To change the band, the operator swings up the cover over the idler wheel by 165°. The cover hangs from the bow's beam, and the fixed half of its hinge is still to be designed.

Datum: the hinge axis and the cover's left edge. The beam runs parallel to the axis. Its underside is 5 mm above the axis and its front face 4 mm behind; it is 60 mm high and 70 mm deep, with 6 mm walls.

The cover is 392 mm wide, of 2 mm sheet, and lies 2 to 4 mm behind the axis. Its knuckles take the odd places of eleven equal ones. The pin is 3.9 mm in diameter. With its handle the cover weighs about 2.5 kg.

In the beam's top are three 18 mm holes, 28 mm behind its front face, at 40, 210 and 345 mm. Chips and coolant must not enter there. 400 a year.

The beam's front face is 4 mm behind the axis and the cover's back lies in the same plane. A strip of the same 2 mm sheet therefore sits flat on the beam and in line with the cover. DC01 is soft enough to be curled this tightly.

Five knuckles fill the even places. They are curled through 290° to a 4 mm bore for the 3.9 mm pin. Each is about 35 mm wide, which leaves 0.5 mm between neighbours, so paint and small errors do not jam the hinge. The pin has 0.1 mm of play in the bores, so by itself it could slide out when the bow is raised and the hinge tilts. Once the pin is in, the strip's two outermost knuckles are therefore crimped onto it; the cover's knuckles stay free to turn. From then on the strip and the cover come off the beam together.

The front leaf is 62 mm high. At the top the sheet folds back over the beam for 76 mm, past its rear edge. This second leaf closes the three holes against chips and coolant, and the fold keeps the long strip straight.

Three M6 screws in the front and three in the top go into threads in the beam's 6 mm walls. The cover's 25 N hardly loads them, and the strip can be taken off to reach the holes. It is painted.

The part in CadQuery (millimetres):

```python
"""Idler hinge strip.

x runs to the right, y up and z to the front. The hinge axis lies at y = 184 and z = 2,
the cover's left edge at x = -200. top_holes pass through the front leaf, back_holes
through the leaf on top of the beam.
"""

import cadquery as cq

COVER_T = 2
BOX_BACK = -72
BEAM_V = (189, 249)
HINGE_V = 184
HINGE_N = 2
KNUCKLES = 11
CURL = 290
IDLER_SIDES = (-200, 192)
IDLER_STRIP_X = (-179, -9, 161)
CLEAR = {3: 3.4, 4: 4.5, 5: 5.5, 6: 6.6, 8: 9, 10: 11, 12: 13.5}


def knuckles(sides, first):
    """Every other curl of a hinge, each on a tab that runs toward its leaf."""
    pitch = (sides[1] - sides[0]) / KNUCKLES
    width = pitch - 0.5
    centres = [(sides[0] + (k + 0.5) * pitch, -COVER_T / 2) for k in range(first, KNUCKLES, 2)]
    section = cq.Workplane("XZ", origin=(0, HINGE_V, 0)).pushPoints(centres).rect(width, COVER_T)
    tabs = section.extrude(-6)
    curls = (
        cq.Workplane("XZ", origin=(0, HINGE_V, 0))
        .pushPoints(centres)
        .rect(width, COVER_T)
        .revolve(CURL, (0, HINGE_N), (-1, HINGE_N))
    )
    return tabs.union(curls)


sides = IDLER_SIDES

top = BEAM_V[1] + COVER_T
bend = BEAM_V[1] - COVER_T
leaf = (
    cq.Workplane("YZ", origin=(sides[0], 0, 0))
    .moveTo(BEAM_V[0], -COVER_T)
    .lineTo(BEAM_V[0], 0)
    .lineTo(bend, 0)
    .tangentArcPoint((top, -2 * COVER_T), relative=False)
    .lineTo(top, BOX_BACK - 4)
    .lineTo(BEAM_V[1], BOX_BACK - 4)
    .lineTo(BEAM_V[1], -2 * COVER_T)
    .tangentArcPoint((bend, -COVER_T), relative=False)
    .close()
    .extrude(sides[1] - sides[0])
)
leaf = leaf.union(knuckles(sides, 1))  # the two outermost are crimped onto the pin once it is in

top_holes = (
    cq.Workplane("XY", origin=(0, 0, 1.6))
    .pushPoints([(x, 205) for x in IDLER_STRIP_X])
    .circle(CLEAR[6] / 2)
    .extrude(-4)
)
back_holes = (
    cq.Workplane("XZ", origin=(0, top + 1.6, 0))
    .pushPoints([(x, -54) for x in IDLER_STRIP_X])
    .circle(CLEAR[6] / 2)
    .extrude(4)
)

result = leaf.cut(top_holes).cut(back_holes)
```
